- 120 a year are needed.
- The piece carries a warning beacon that hangs upside down behind a window in the end of a rail cart.
- Datum: the beacon's upright axis, at the height of its mounting face.
- The beacon weighs 0.35 kg. Its round foot is 112 mm across and 4 mm thick, with three clearance holes for M5 x 12 screws on a 98 mm circle, one of them pointing at the end beam.
- The end beam, a flat upright steel plate, stands 64 mm behind the axis and carries the piece.
- A bar stands 65 mm in front of the axis, and a rib ends 30 mm above the mounting face.
- The screws go in from below; nothing can be held from above once the deck is on.
- Rail joints shake the cart.

With no access from above, the screws need threads in the shelf itself. That settles the thickness: an M5 x 12 screw passes the 4 mm foot and has 8 mm left, so the plate is 8 mm S235 and uses all of it. For a 0.35 kg beacon this is far stiffer than the load needs.

The plate is 126 mm square. It starts at the end beam, 64 mm behind the axis, and ends 62 mm in front, 3 mm short of the bar. That backs the whole 112 mm foot with 6 mm or more all round.

Three M5 holes lie on the 98 mm circle, one towards the beam. The screws are set with threadlocker, as the rail joints would shake them loose. The outline is laser-cut and the holes are drilled and tapped. One straight edge is welded to the end beam, so no bend or gusset is needed.

The model, in CadQuery:

```python
"""Beacon shelf. Origin on the beacon's axis, halfway through the plate: the mounting face is z = -4, and +y points to the end beam."""

import math
import cadquery as cq

BEAM_END = 2830
FLANGE_T = 20
BENT_T = 8
SHELF = 126
BEACON_Y = 2914
BEACON_PCD = 98
UNIT_SCREW = 5


def circle_of(pcd, count, start=None):
    """Points on a bolt circle; without a start they straddle the axes."""
    turns = [math.radians((180 / count if start is None else start) + 360 * k / count) for k in range(count)]
    return [(pcd / 2 * math.cos(t), pcd / 2 * math.sin(t)) for t in turns]


shelf = (
    cq.Workplane("XY")
    .center(0, BEACON_Y - BEAM_END - FLANGE_T - SHELF / 2)
    .rect(SHELF, SHELF)
    .extrude(BENT_T / 2, both=True)
)
screws = (
    cq.Workplane("XY")
    .pushPoints(circle_of(BEACON_PCD, 3, 90))
    .circle(UNIT_SCREW / 2)
    .extrude(BENT_T, both=True)
)

result = shelf.cut(screws)
```
